A robot's face is a display behind a dark window that also hides its microphones. Design the window.

1. It lies in a recess of the white face frame, 2 mm deep. The recess is 160.6 mm high and 253.6 mm wide at mid height. Its sides close in toward the top by 5 degrees each, and its corners are rounded (superellipse, exponent 5).
2. The display shows 204 x 115 mm, centred 5 mm below the recess's centre, through a 206 x 117 mm opening.
3. Four microphones sit 69 mm above the centre, at 9 and 27 mm to each side. Each has a 2.5 mm passage in the frame.
4. No fixing may show. People touch the window, and it is wiped daily.
5. 1,000 a year.

A tinted window that hides the display's edges and survives fingers points to moulded polycarbonate. It is bonded into the recess, so nothing shows. Bare polycarbonate scratches easily, though, and daily wiping would dull it in front of the picture. So its front gets a clear hard coat, 5 to 10 micrometres thick. The coat is sprayed on with the four sound holes plugged, so that it can't close them, and the back stays bare for the adhesive.

The pane fills the 2 mm recess and stands 1.5 mm proud. A bevel 7 mm wide brings that crown down to the frame, so a cloth slides over the edge. In front of the display the crown is dished away again with gently sloping sides. All but the picture's rim there passes only 2 mm of tinted material, and the surrounding border keeps 3.5 mm.

The gap to the frame is 0.3 mm at the sides and top. The lower edge stands back 0.6 mm, because the gate sits there and its cut stub must not touch the frame. The edge has a slight taper for the draw.

Four 1.5 mm holes lead sound to the microphones. They are narrower than the frame's 2.5 mm passages, so a small offset in bonding does not cover them.

The part in FreeCAD (millimetres):

```python
"""Face window."""

import math
import FreeCAD as App
import Part
from FreeCAD import Vector

THIN = 2  # the recess's depth, and the pane's thickness in front of the picture
HEAD_TAPER = 5
HEAD_FULLNESS = 5
VISOR, VISOR_CROWN, VISOR_BEVEL = (126.5, 80, -80), 1.5, 7
GATE_ROOM = 0.3  # the pane's lower edge stands back this much further than the others, to leave room for the gate's stub
FACE_VIEW, FACE_V = (206, 117), -5  # a 9.2 inch 16:9 panel shows 204 x 115
MICROPHONE_V = 69
MICROPHONE_U = (-27, -9, 9, 27)
MICROPHONE_PORT = (1.5, 4)


def sin(angle):
    return math.sin(math.radians(angle))


def cos(angle):
    return math.cos(math.radians(angle))


def tan(angle):
    return math.tan(math.radians(angle))


def holes(places, d, depth=12):
    """Holes down into the faces that the places lie on."""
    return [Part.makeCylinder(d / 2, depth + 0.5, place - Vector(0, 0, depth)) for place in places]


MICROPHONE_PORTS = [Vector(u, MICROPHONE_V, VISOR_CROWN) for u in MICROPHONE_U]


def head_ring(w, a, top, bottom, inset=0):
    """A section of the pane parallel to the robot's face: a rounded trapezium."""
    def spot(angle):
        u, v = (math.copysign(abs(value) ** (2 / HEAD_FULLNESS), value) for value in (sin(angle), -cos(angle)))
        v = (top + bottom) / 2 + ((top - bottom) / 2 - inset) * v
        return Vector((a - inset - v * tan(HEAD_TAPER)) * u, v, w)

    ways = [(sin(angle), cos(angle)) for angle in range(0, 360, 9)]
    angles = [math.degrees(math.atan2(*(math.copysign(abs(value) ** (HEAD_FULLNESS / 2), value) for value in way))) for way in ways]
    curve = Part.BSplineCurve()
    curve.interpolate(
        Points=[spot(angle) for angle in angles],
        PeriodicFlag=True,
        Parameters=[float(i) for i in range(len(angles) + 1)],
    )
    return Part.Wire([curve.toShape()])


def view_ring(w, inset=0):
    """The picture's rounded rectangle at height w."""
    x, y, r = FACE_VIEW[0] / 2 - inset, FACE_VIEW[1] / 2 - inset, 10 - inset
    low, high = FACE_V - y, FACE_V + y
    up = Vector(0, 0, 1)
    return Part.Wire([
        Part.makeLine(Vector(-x + r, low, w), Vector(x - r, low, w)),
        Part.makeCircle(r, Vector(x - r, low + r, w), up, 270, 360),
        Part.makeLine(Vector(x, low + r, w), Vector(x, high - r, w)),
        Part.makeCircle(r, Vector(x - r, high - r, w), up, 0, 90),
        Part.makeLine(Vector(x - r, high, w), Vector(-x + r, high, w)),
        Part.makeCircle(r, Vector(-x + r, high - r, w), up, 90, 180),
        Part.makeLine(Vector(-x, high - r, w), Vector(-x, low + r, w)),
        Part.makeCircle(r, Vector(-x + r, low + r, w), up, 180, 270),
    ])


visor = Part.makeLoft(
    [head_ring(w, *VISOR[:2], VISOR[2] + GATE_ROOM, inset) for w, inset in ((-THIN, 0), (0, 0.1), (VISOR_CROWN, VISOR_BEVEL))],
    True,
    True,
)
recess = Part.makeLoft([view_ring(0, VISOR_CROWN * tan(75)), view_ring(VISOR_CROWN)], True, True)
visor = visor.cut(recess)
for hole in holes(MICROPHONE_PORTS, MICROPHONE_PORT[0]):
    visor = visor.cut(hole)

result = visor  # moulded in tinted polycarbonate; the front gets a clear hard coat, 5 to 10 micrometres, with the sound holes plugged
Part.show(result)
```
